Technicians take this rear half of a robot's base cover off to reach the circuit boards, and it also lets the cooling air through. It covers heights 117.6 to 244 mm at up to 233 mm radius and meets the front half at y=0, where that half has a tongue 1.5 mm thick reaching 2.7 mm past the seam. Its top is open at 196 mm radius, round a light ring of 195 mm radius, and the bumper floats 1.2 mm below its lower edge. Two steel tabs with M4 threads have their outer faces at x=±50, y=194 (rearward), height 211. A 60 mm fan that moves 28 m³/h sits behind it, centred at height 149, with its guard ending at y=199. The robot works indoors among luggage trolleys, and 2,000 are needed a year.

It should come off with two screws from outside, without touching the rest of the robot. I mould it in ABS with a 3.5 mm wall, to match the cover it meets.

The tabs lie about 27 mm inside the skin. Two tapered wells lead in to them, and their 3 mm floors sit on the tabs, so the screw heads are sunk out of reach of luggage and a long driver finds them by itself. The wells have a thin wall of 2.2 mm and rounded roots.

The edge at the seam is rebated inside to take the front half's tongue with 0.25 mm of play.

Ten upright slots of 4 x 44 mm at a 10 mm pitch make the grille. They open about 1,700 mm², so 28 m³/h leaves at some 4.6 m/s. The fan guard ends about 30 mm inside the skin, which lets the air spread to the outer slots.

The model, in build123d:

```python
"""Base rear."""

import math
from build123d import *

WALL = 3.5
SEAM = 0.6  # gap between two covers
CREASE_R = 2
THIN_ROOT_R = 1.2
RIB_ROOT_R = 0.8
BUMPER_SEAM = 1.2
LAP, LAP_H = 1.5, 3  # tongue behind a seam
CUP_WALL = 2.2  # round the screw wells of the rear covers
BASE_R = 233
BASE_SEAM_Z = 117
RIM_R, RIM_Z = 196, 244
RIM_LAND_Z = RIM_Z - 0.2
BASE_PROFILE = [(BASE_R + 0.2, 105), (232.4, 160, 700), (228, 205, 300), (221.5, 238, 6), (RIM_R - 17, RIM_Z + 4)]
BASE_FRONT_TAB = (190, -86)
BASE_REAR_TAB = (50, 194)
BASE_SCREW_Z = 211
VENT_W, VENT_H, VENT_PITCH, VENTS, VENT_Z = 4, 44, 10, 10, 152  # behind the fan
CLEAR = {3: 3.4, 4: 4.5, 5: 5.5, 6: 6.6, 8: 9}  # clearance holes by screw
LOW = (Align.CENTER, Align.CENTER, Align.MIN)
REAR = (0, 1, 0)


def facing(point, way):
    """A place whose z points along way."""
    return Location(Plane(origin=point, z_dir=way))


def outline(points, plane=Plane.XY):
    """A closed sketch through (u, v) or (u, v, corner radius)."""
    with BuildSketch(plane) as sketch:
        Polygon(*[p[:2] for p in points][::1 if sum(a[0] * b[1] - a[1] * b[0] for a, b in zip(points, [*points[1:], points[0]])) > 0 else -1], align=None)
        for u, v, radius in [p for p in points if len(p) > 2]:
            fillet(sketch.vertices().sort_by_distance((u, v, 0))[0], radius)
    return sketch.sketch


def section(points):
    """A half section in (radius, z), to revolve about Z."""
    return outline(points, Plane.XZ)


def spun(profile, inset=0):
    """The solid inside a skin profile, or the room so far inside it."""
    points = [(0, profile[0][1]), *profile, (0, profile[-1][1])]
    moved = []
    for before, (r, z, *corner), after in zip(points, points[1:], points[2:]):
        a, b = (Vector(r, z) - Vector(before[:2])).normalized(), (Vector(after[:2]) - Vector(r, z)).normalized()
        at = Vector(r, z) + Vector(-a.Y - b.Y, a.X + b.X) * inset / (1 + a.dot(b))
        moved.append((at.X, at.Y, *[max(radius - math.copysign(inset, a.cross(b).Z), CREASE_R) for radius in corner]))
    with BuildPart() as solid:
        revolve(section([(0, moved[0][1]), *moved, (0, moved[-1][1])]), Axis.Z)
    return solid.part


def screw_wells(screws, grow=0):
    """The hollows in which a rear shell's screws lie."""
    with BuildPart() as wells:
        with Locations([facing((x, y + 3 - grow, z), REAR) for x, y, z in screws]):
            Cone(5.5 + min(grow, CUP_WALL), 6.8 + min(grow, CUP_WALL), 50, align=LOW)
        fillet(wells.edges().filter_by(GeomType.CIRCLE).group_by(SortBy.RADIUS)[0], THIN_ROOT_R)
    return wells.part


def well_cups(screws, profile, wall):
    with BuildPart() as cups:
        add(screw_wells(screws, 3))
        add(spun(profile, wall / 2), mode=Mode.INTERSECT)
    return cups.part


def rear_rebate(profile, wall):
    """The room inside the edge at the seam for the front half's tongue."""
    with BuildPart() as rebate:
        add(spun(profile, wall - LAP - 0.25))
        split(bisect_by=Plane.XZ.offset(-LAP_H - SEAM / 2))
    return rebate.part


BASE_FRONT_SCREWS, BASE_REAR_SCREWS = [[(side * x, y, BASE_SCREW_Z) for side in (-1, 1)] for x, y in (BASE_FRONT_TAB, BASE_REAR_TAB)]


def base_ring():
    """The base's upper cover. It parts at the sides, so that battery, boards and wheels are reached with the body in place."""
    with BuildPart() as ring:
        add(spun(BASE_PROFILE))
        add(spun(BASE_PROFILE, WALL), mode=Mode.SUBTRACT)
        split(bisect_by=Plane.XY.offset(BASE_SEAM_Z + BUMPER_SEAM / 2))
        split(bisect_by=Plane.XY.offset(RIM_LAND_Z), keep=Keep.BOTTOM)
        with Locations((0, 0, RIM_Z)):
            Cylinder(RIM_R, 20, mode=Mode.SUBTRACT)
    return ring.part


with BuildPart() as shell:
    add(base_ring())
    split(bisect_by=Plane.XZ.offset(-SEAM / 2), keep=Keep.BOTTOM)
    add(well_cups(BASE_REAR_SCREWS, BASE_PROFILE, WALL))
    fillet(shell.edges(Select.NEW), RIB_ROOT_R)
    add([rear_rebate(BASE_PROFILE, WALL), screw_wells(BASE_REAR_SCREWS)], mode=Mode.SUBTRACT)
    with Locations([facing(at, REAR) for at in BASE_REAR_SCREWS]):
        Hole(CLEAR[4] / 2, 5)
    with BuildSketch(Plane.XZ.offset(-BASE_R - 1)):  # grille
        with Locations((0, VENT_Z)):
            with GridLocations(VENT_PITCH, 0, VENTS, 1):
                RectangleRounded(VENT_W, VENT_H, 1.5)
    extrude(amount=15, taper=1, mode=Mode.SUBTRACT)

result = shell.part
```
